This part covers a floor robot's brush roller and lets it follow the floor. Heights are from the floor, places from the robot's centre.
- Roller: 170 long, 40 across, axis 4 behind and 20 high. It goes in from below, 6 to the right of its place, and slides left into the drive's square socket; its 2 mm end cap then stands at 86 to 88 right.
- Swing on 3 mm steel pins, knurled at their inner end and held in saddles 75.5 to each side, 52 ahead, 20 high: 5° up, 1.2° down. The chassis floor, top at 13, lies under the pivots up to 24 ahead. Rests on it, 14 high, 69.5 to each side and 26.5 to 29.5 ahead, stop the arms at the lowest position; a rib above the arch, 3 behind and 48.6 high, stops the upward swing.
- Carry a gear case on a face 88 to the left: a 14.4 spigot on the roller's axis, screws 23 ahead at 28 high and 10 behind at 46.8 high.
- Hold a snap-on guard below, 56 to each side.
- Lead air to a 60 x 16.4 mouth, 31.5 behind, centred 32 high.
- Roller torque 0.25 N m at peak; hair, grit, damp.
- 100,000 a year.

An arch over the roller does most of the work. Its inside radius of 21.5 mm leaves 1.5 mm round the blades, close enough to keep the air moving with the dirt. The skirts flare by 1.5° toward the floor, which also frees the mould's core.

ABS at 2.3 mm is stiff enough for the light loads: at peak torque the floor drags on the roller with 0.25 N m over its 20 mm radius, 12.5 N, and 0.25 N m over the 56 mm to the pivot adds 4.5 N upright. Together that is only 13 N on the two pins.

Two arms reach forward to the pins. With their draft they are 2.7 mm thick at the underside and 2.3 mm at the top, and 4.2 mm at the pin. Their underside is cut back to 14.5 mm, so the chassis floor passes below them with 1.5 mm to spare when level and 0.9 mm at the lowest position. The pins press into 2.98 mm holes.

The left end has a 14.6 mm hole that centres the gear case, and two ears for its screws. Small ledges at 15 mm height catch the guard. Throat, drive end and the far pivot hole are formed by slides; everything else opens up and down.

CAD program (CadQuery, mm):

```python
"""Roller housing."""

import math
import cadquery as cq


def pair(*spots):
    """Each spot on the left, then on the right."""
    return [(side * x, y) for x, y in spots for side in SIDES]


def lean(height, angle):
    return height * math.tan(math.radians(angle))


def tight(d):
    """The interference of a plain metal part of this diameter in plastic."""
    return min(round(0.008 * d, 2), 0.08)


SIDES = (1, -1)
THIN = 1.8
DRAFT, STEEP = 1.0, 0.6  # on short and on tall walls
LEAD = 0.3  # lead-in at the mouth of a bore
SMALL_CLEAR = 2.4
ROLLER_R = 20
ROLLER_Y = 4
SHROUD_R = 21.5
SHROUD_WALL = 2.3
SHROUD_Z = 4.8
SHROUD_END = -96.5
CASE_X = 88
FLOAT_Y = -52
FLOAT_X = 69.5
FLOAT_ARM_Z = 14.5
LATCH_X, LATCH_Z = 56, 15
THROAT_W, THROAT_H, THROAT_Z, THROAT_Y = 60, 16.4, 32, 31.5
CASE_SCREWS = [(-27, 8), (6, 26.8), (-32, 36.5)]


def pads(spots, length, width, start, end):
    """Drafted rectangular blocks that rise from start to end."""
    return (
        cq.Workplane("XY", origin=(0, 0, start))
        .pushPoints(spots)
        .rect(length, width)
        .extrude(end - start, taper=DRAFT)
    )


def shroud(r, x0, x1):
    """An arch over the roller, with skirts that open downward and drafted ends."""
    foot = r + lean(ROLLER_R - SHROUD_Z, 1.5)
    ends = (
        cq.Workplane("XY", origin=((x0 + x1) / 2, 0, SHROUD_Z))
        .rect(x1 - x0, 80)
        .extrude(50 - SHROUD_Z, taper=STEEP)
    )
    return (
        cq.Workplane("YZ", origin=(SHROUD_END, 0, 0))
        .moveTo(ROLLER_Y - r, ROLLER_R)
        .lineTo(ROLLER_Y - foot, SHROUD_Z)
        .lineTo(ROLLER_Y + foot, SHROUD_Z)
        .lineTo(ROLLER_Y + r, ROLLER_R)
        .threePointArc((ROLLER_Y, ROLLER_R + r), (ROLLER_Y - r, ROLLER_R))
        .close()
        .extrude(CASE_X - SHROUD_END)
        .intersect(ends)
    )


def on_case(spots):
    return [(ROLLER_Y + y, ROLLER_R + z) for y, z in spots]


def throat(depth, taper, more=0):
    """The suction throat, from its mouth toward the nose."""
    section = (
        cq.Sketch()
        .rect(THROAT_W + 2 * more, THROAT_H + 2 * more)
        .vertices()
        .fillet(3 + more)
    )
    return (
        cq.Workplane("XZ", origin=(0, THROAT_Y, THROAT_Z))
        .placeSketch(section)
        .extrude(depth, taper=taper)
    )


def ear(points):
    return cq.Workplane("YZ", origin=(CASE_X, 0, 0)).polyline(points).close().extrude(-THIN)


LEDGE = SHROUD_R + SHROUD_WALL + 1.4
front_ear, top_ear = on_case(CASE_SCREWS[:2])

body = shroud(SHROUD_R + SHROUD_WALL, SHROUD_END, 120)

# Suction throat
body = body.union(throat(THROAT_Y - ROLLER_Y - 5, -STEEP, THIN))

# Ledges for the guard's latches
body = body.union(pads(pair((LATCH_X, ROLLER_Y)), 9, 2 * LEDGE, SHROUD_Z, LATCH_Z))

# Pivot arms
body = body.union(
    pads(pair((FLOAT_X, (FLOAT_Y - 19) / 2)), 3, -FLOAT_Y - 12, SHROUD_Z, ROLLER_R + 4)
)
body = body.union(
    pads(pair((FLOAT_X + 0.6, FLOAT_Y)), 4.4, 9, FLOAT_ARM_Z, ROLLER_R + 4.5)
)

# Ears for the gear case
body = body.union(
    ear([
        (front_ear[0] - 4, SHROUD_Z),
        (-12, SHROUD_Z),
        (-12, front_ear[1] + 3.8),
        (front_ear[0] - 3.6, front_ear[1] + 3.8),
    ])
    .edges("|X").edges(">Z").edges("<Y")
    .fillet(3)
)
body = body.union(
    ear([
        (top_ear[0] - 6, 40),
        (top_ear[0] + 6, 38),
        (top_ear[0] + 3.6, top_ear[1] + 3.8),
        (top_ear[0] - 3.6, top_ear[1] + 3.8),
    ])
    .edges("|X").edges(">Z")
    .fillet(3)
)

body = body.cut(shroud(SHROUD_R, SHROUD_END + THIN, CASE_X - 1.5))

# Where the chassis floor passes under the arms
body = body.cut(pads([(0, (-70 - 22.5) / 2)], 200, 70 - 22.5, SHROUD_Z, FLOAT_ARM_Z))

body = body.cut(throat(THROAT_Y - ROLLER_Y, STEEP))

# Axle bore, with a lead-in at the mouth
axle_r = 14.6 / 2
body = body.cut(
    cq.Workplane("XY", origin=(CASE_X, ROLLER_Y, ROLLER_R))
    .polyline([(0, 0), (0, axle_r + LEAD), (-LEAD, axle_r), (-3, axle_r), (-3, 0)])
    .close()
    .revolve(360, (0, 0), (1, 0))
)

# Screw holes in the ears
body = body.cut(
    cq.Workplane("YZ", origin=(CASE_X, 0, 0))
    .pushPoints([front_ear, top_ear])
    .circle(SMALL_CLEAR / 2)
    .extrude(-THIN)
)

# Pivot holes through both arms
body = body.cut(
    cq.Workplane("YZ", origin=(0, FLOAT_Y, ROLLER_R))
    .circle((3 - tight(3)) / 2)
    .extrude(FLOAT_X + 3, both=True)
)

result = body
```
